On top of a robot's body, this part rests on four M5-threaded uprights at (±45, ±138) from the axis (x rearward) of a curved door, whose two 6 mm pins at radius 164, 10 degrees to each side of the rear line, must be guided through a turn of 92 degrees toward +y. Covers and shells are screwed on from above with M4 at (±70, ±132), (0, ±142), (-165, ±62) and (±95, ±109), a lamp board with M3 at radius 152 at -27, 0 and 27 degrees, and a camera bracket from below with M3 at (-174, ±36); cable bushings for 20 mm holes sit at (-144, ±20), and a screen's cable comes down near the middle. What is left of the moulding gates of the front and rear covers may stick out under them, at (-175, 0) and (133, 0). The covers end at radius 175 at the rear and x -203 in front, the rim shows, someone may press on the front with 100 N, and 2,000 are needed a year.

Everything here lies in one plane, so it is a flat plate: 3 mm mild steel, cut by laser with all holes in one go, and painted black because its rim shows.

The outline is a disc of 172.5 mm radius, just inside the covers, with a tongue 140 mm wide that runs forward to x -197 under the front cover and over the camera bracket.

The door's pins run in an arc slot 6.6 mm wide at radius 164, which leaves 0.3 mm on each side. It spans 116 degrees: 92 of travel, 20 between the pins and 2 to spare at each end. A 5 mm strip remains outside it.

M4 screws get clinch nuts from below, in 5.4 mm holes. The lightly loaded M3 screws are tapped into the sheet. A window of 120 x 190 mm in the middle passes the screen's cable and saves half a kilogram. Beside it, 100 N on the covers' front end at x -203 bends the plate with 100 x 0.158 = 15.8 N m; 15,800 / 198 = 80 MPa is well under the yield of 235.

CAD program (CadQuery, mm):

```python
"""Top plate."""

import math
import cadquery as cq

CLEAR = {2: 2.4, 3: 3.4, 4: 4.5, 5: 5.5, 6: 6.6}  # clearance holes, ISO 273
CLINCH_HOLE = {3: 4.2, 4: 5.4, 5: 6.4, 6: 8.7}  # self-clinching nuts, wherever a sheet is thinner than its screw
SHELL_TABS = ((-70, 132), (0, 142), (70, 132))  # screws on the top plate
HATCH_RANGE = 92  # the door's turn, in degrees
TOP_PLATE_R = 172.5
SLIDER_R, SLIDER_ANGLE, SLIDER_PLAY = 164, 10, 0.3  # the door's pins, which run in a slot of this plate
SLIDER_D = 6
LIP_GATE_X, BAND_GATE_X, GATE_RELIEF = -175, 133, 8  # holes under the moulding gates of the front and rear covers
LIP_SCREW, FACE_SCREW = (-165, 62), (-174, 36)  # and mirrored
CAP_SCREW = (95, 109)  # four, in wells beside the screen
LIGHT_SCREW_R = 152
LIGHT_SCREW_ANGLES = (-27, 0, 27)
DECK_T = 3
GROMMET_HOLE = 20
TONGUE_X, TONGUE_W = -197, 140  # of the top plate, under the front cover
UPPER_UPRIGHT = (45, 138)  # four; this plate lies on them
FRONT_WAY = (-144, 20)  # cable bushings, and mirrored


def sin(degrees):
    return math.sin(math.radians(degrees))


def cos(degrees):
    return math.cos(math.radians(degrees))


def polar(radius, angle):
    return radius * cos(angle), radius * sin(angle)


def both(*points):
    """The points, and their images on the other side of the robot."""
    return [(x, side * y) for x, y in points for side in (-1, 1)]


def square(x, y, at=(0, 0)):
    """The corners of a hole pattern x by y."""
    return [(at[0] + i * x / 2, at[1] + k * y / 2) for i in (-1, 1) for k in (-1, 1)]


CAP_SPOTS = square(2 * CAP_SCREW[0], 2 * CAP_SCREW[1])
UPPER_UPRIGHTS = square(2 * UPPER_UPRIGHT[0], 2 * UPPER_UPRIGHT[1])
LIGHT_SPOTS = [polar(LIGHT_SCREW_R, a) for a in LIGHT_SCREW_ANGLES]

tongue = (
    cq.Workplane("XY")
    .box(-TONGUE_X, TONGUE_W, DECK_T, centered=(False, True, False))
    .translate((TONGUE_X, 0, 0))
    .edges("|Z")
    .fillet(25)
)
plate = cq.Workplane("XY").circle(TOP_PLATE_R).extrude(DECK_T).union(tongue)

# Round holes. Those of 3 mm are tapped M3, all others are plain.
plate = (
    plate.faces(">Z")
    .workplane(origin=(0, 0, 0))
    .pushPoints(UPPER_UPRIGHTS)
    .hole(CLEAR[5])
    .pushPoints(both(*SHELL_TABS, LIP_SCREW) + CAP_SPOTS)
    .hole(CLINCH_HOLE[4])
    .pushPoints(LIGHT_SPOTS + both(FACE_SCREW))
    .hole(3)
    .pushPoints([(LIP_GATE_X, 0), (BAND_GATE_X, 0)])
    .hole(GATE_RELIEF)
    .pushPoints(both(FRONT_WAY))
    .hole(GROMMET_HOLE)
)

# The door's slot, with round ends
start = -SLIDER_ANGLE - 2
end = start + HATCH_RANGE + 2 * SLIDER_ANGLE + 4
middle = (start + end) / 2
half = SLIDER_D / 2 + SLIDER_PLAY
start_x, start_y = polar(SLIDER_R, start)
end_x, end_y = polar(SLIDER_R, end)
slot = (
    cq.Workplane("XY")
    .moveTo(*polar(SLIDER_R + half, start))
    .threePointArc(polar(SLIDER_R + half, middle), polar(SLIDER_R + half, end))
    .threePointArc((end_x - half * sin(end), end_y + half * cos(end)), polar(SLIDER_R - half, end))
    .threePointArc(polar(SLIDER_R - half, middle), polar(SLIDER_R - half, start))
    .threePointArc((start_x + half * sin(start), start_y - half * cos(start)), polar(SLIDER_R + half, start))
    .close()
    .extrude(DECK_T)
)

window = cq.Workplane("XY").rect(120, 190).extrude(DECK_T).edges("|Z").fillet(20)

result = plate.cut(slot).cut(window)
```
